The cable chain in our gantry's beam needs something to lie in, so that its lower run doesn't wander into the parts beside it while the head shuttles at 800 mm/s.

Datum: x along the beam, y from the spine's front face, on the spine's flat top. The chain is 34 wide and 20 high, bends at a radius of 38 and is centred on y 58. Its fixed end has two M4 screws at x -668, y 50 and 66. From there the run lies toward -x; at full travel the bend's centre reaches x -1,374. The spine also has an M4 thread at x -1,394, y 58. Keep clear of the belt tensioner up to y 33, the back panel at y 80 and a cover support left of x -1,418. The run shouldn't lie more than 2 mm above the spine. 120 a year.

A shallow channel is enough: DC01 sheet 1 mm thick, laser-cut, folded up at both sides and powder coated. It is 760 long, from x -1,400 to -640, so the chain lies on it over its whole travel.

Inside it measures 38, which leaves the 34 mm chain 2 mm at each side. Outside it is 40, from y 38 to 78, and clears the tensioner by 5 and the back panel by 2. The sides are 8 high. They guide the links and stiffen the thin sheet.

The chain's own two end screws also hold the tray, so only one more is needed, at the far end. There the chain has already begun to rise: 20 mm beyond the bend's centre its outside is 4.4 mm up, over a button head of 2.2.

The model, in CadQuery:

```python
"""Chain tray. Origin: on the spine's top, under the chain's middle line, so y 0 here is y 58 from the spine's front face."""

import cadquery as cq

CLEAR = {3: 3.4, 4: 4.5, 5: 5.5, 6: 6.6, 8: 9}
X_CHAIN_FIXED = -680
X_CHAIN_Y = 58
TRAY_X = (-1400, -640)
TRAY_SCREWS = [(TRAY_X[0] + 6, X_CHAIN_Y)]
X_CHAIN_SCREWS = [(X_CHAIN_FIXED + 12, X_CHAIN_Y + y) for y in (-8, 8)]


def fold_channel(width, height, t, span):
    """Bent sheet channel along X, open at the top; the inside radius is one thickness."""
    w = width / 2
    return (
        cq.Workplane("YZ", origin=(span[0], 0, 0))
        .moveTo(-w, height)
        .lineTo(-w, 2 * t)
        .tangentArcPoint((-w + 2 * t, 0), relative=False)
        .lineTo(w - 2 * t, 0)
        .tangentArcPoint((w, 2 * t), relative=False)
        .lineTo(w, height)
        .lineTo(w - t, height)
        .lineTo(w - t, 2 * t)
        .tangentArcPoint((w - 2 * t, t), relative=False)
        .lineTo(-w + 2 * t, t)
        .tangentArcPoint((-w + t, 2 * t), relative=False)
        .lineTo(-w + t, height)
        .close()
        .extrude(span[1] - span[0])
    )


def make_chain_tray():
    screws = [(x, y - X_CHAIN_Y) for x, y in TRAY_SCREWS + X_CHAIN_SCREWS]
    holes = cq.Workplane("XY").pushPoints(screws).circle(CLEAR[4] / 2).extrude(1)
    return fold_channel(40, 8, 1, TRAY_X).cut(holes)


result = make_chain_tray()
```
